- This piece turns a robot's forearm square to its elbow axis and leads six thin wires round the corner.
- Datum: the elbow axis is z. The elbow's 75 mm barrel ends at z = +1. Its 67.92 mm output spigot reaches down to z = −7.4, with eight radial M3 threads at z = −3.8.
- The forearm tube's axis runs along x at z = −43.8. Its 62.5 mm step seats on this piece's end at x = 50, and its 64 mm shoulder stands at x = 51. Its 56.92 mm spigot reaches in to x = 43.2, with eight M3 threads at x = 46.2.
- In both rings the first thread lies 22.5° from the plane of the two axes.
- A rubber ring covers each ring of screws; its seat lies 0.75 mm below the barrels on the radius.
- Loads: 28 N m about z; 250 N at the tool gives 70 N m at the tube and 83 N m at the elbow.
- Indoors, IP54; 2,000 a year.

A hollow that curves and narrows can't be milled from its two mouths, and a straight steel core can't be drawn from it. So I cast it in A356 in a permanent mould round a sand core, then machine both ends.

The outside shrinks smoothly from 75 to 64 mm and the cast wall is 5 mm throughout, which avoids heavy places. The wires meet no inner corner.

Each end is cast 2.2 mm long for facing. The sockets are bored to 68 and 57 mm, 1.5 mm into the cast wall on the radius, so they clean up fully.

The weakest ring is the forearm socket, 2.75 mm thick between its bore and the rubber ring's seat. There 70 N m gives 9.5 MPa before the screw holes, which take about a sixth of the ring. Countersunk holes keep the screw heads under the rubber.

The model, in CadQuery:

```python
"""Elbow bend."""

from math import cos, radians, sin
import cadquery as cq

WRIST_OFFSET = 112.35  # axis 5 beside axis 1
GAP = 1  # between a socket's end and the next barrel
RING_T = 0.75
LEAD_IN = 0.4
SCREW_DEPTH = 3.8  # radial screws, from a socket's end
SUNK_HEAD = {3: 5.6, 4: 7.5}  # DIN 965
SUNK = 0.15  # a radial screw's head under the socket's face


class Module:
    """One size of joint. z runs from the barrel's output end to the cap, and the port looks along +x."""

    def __init__(self, r, h, port, recess, spigot_r, seam_screw, seam_count):
        self.r = r  # barrel
        self.h = h  # height of the port's axis
        self.port = port  # end of the port
        self.recess = recess  # depth of a socket, and length of the seat of its flat ring
        self.spigot_r = spigot_r
        self.seam_screw = seam_screw
        self.seam_count = seam_count
        self.seat_r = r - RING_T


LARGE = Module(r=45, h=60, port=58.8, recess=9, spigot_r=41, seam_screw=4, seam_count=10)
MEDIUM = Module(r=37.5, h=48, port=51, recess=7.4, spigot_r=34, seam_screw=3, seam_count=8)
SMALL = Module(r=32, h=42.5, port=41.85, recess=7, spigot_r=28.5, seam_screw=3, seam_count=8)
BEND_PORT = 50
BEND_LEG = (LARGE.port + LARGE.h) + (SMALL.port + SMALL.h) + GAP - MEDIUM.h - WRIST_OFFSET
BEND_WALL, BEND_STOCK = 5, 2.2


def screw_depth(s):
    return SCREW_DEPTH + 1.1 * (s.seam_screw - 3)


def countersunk(s):
    """Cutter for one radial screw along +x, in a socket whose mouth lies on z = 0 and looks up."""
    hole_r = s.seam_screw / 2 + 0.1
    head_r = SUNK_HEAD[s.seam_screw] / 2 + 2 * SUNK
    top = s.seat_r + SUNK
    end = top - (s.seat_r - s.spigot_r + 4 * SUNK)
    return (
        cq.Workplane("XZ", origin=(0, 0, -screw_depth(s)))
        .polyline([(end, 0), (end, hole_r), (top - head_r + hole_r, hole_r), (top, head_r), (top, 0)])
        .close()
        .revolve(360, (0, 0, 0), (1, 0, 0))
    )


def cut_socket(body, s, socket):
    """Machines a socket on a cast end: face, bore, seat of the flat ring and radial screw holes."""
    cutter = (
        cq.Workplane("XZ")
        .polyline([
            (0, 3), (0, -s.recess),
            (s.spigot_r, -s.recess), (s.spigot_r, -LEAD_IN), (s.spigot_r + LEAD_IN, 0),
            (s.seat_r, 0), (s.seat_r, -s.recess),
            (s.r + 3, -s.recess), (s.r + 3, 3),
        ])
        .close()
        .revolve(360, (0, 0, 0), (0, 1, 0))
    )
    body = body.cut(cq.Workplane(obj=cutter.val().moved(socket)))
    screw = countersunk(s)
    for k in range(s.seam_count):
        hole = screw.rotate((0, 0, 0), (0, 0, 1), (k + 0.5) * 360 / s.seam_count)
        body = body.cut(cq.Workplane(obj=hole.val().moved(socket)))
    return body


BEND_OUTLET = cq.Location(cq.Plane(origin=(BEND_PORT, 0, -BEND_LEG), xDir=(0, 0, -1), normal=(1, 0, 0)))


def bend_body(wall, past):
    """The elbow bend, narrowing from the medium to the small size, with straight ends that run past its sockets."""
    x, z = BEND_PORT - SMALL.recess - 1, -MEDIUM.recess - 1
    sections = []
    for turn in map(radians, range(0, 91, 10)):
        inner, outer = [
            cq.Vector(x + (side * MEDIUM.r - x) * cos(turn), 0, z + (side * SMALL.r - BEND_LEG - z) * sin(turn))
            for side in (1, -1)
        ]
        plane = cq.Plane(
            origin=(inner + outer) * 0.5,
            xDir=inner - outer,
            normal=(outer - inner).cross(cq.Vector(0, 1, 0)),
        )
        sections.append(cq.Workplane(plane).circle((inner - outer).Length / 2 - wall).val())
    inlet = cq.Workplane("XY", origin=(0, 0, z)).circle(MEDIUM.r - wall).extrude(past - z)
    outlet = cq.Workplane("YZ", origin=(x, 0, -BEND_LEG)).circle(SMALL.r - wall).extrude(BEND_PORT + past - x)
    return cq.Workplane(obj=cq.Solid.makeLoft(sections)).union(inlet).union(outlet)


bend = bend_body(0, BEND_STOCK).cut(bend_body(BEND_WALL, BEND_STOCK + 1))
bend = cut_socket(bend, MEDIUM, cq.Location())
bend = cut_socket(bend, SMALL, BEND_OUTLET)

result = bend
```
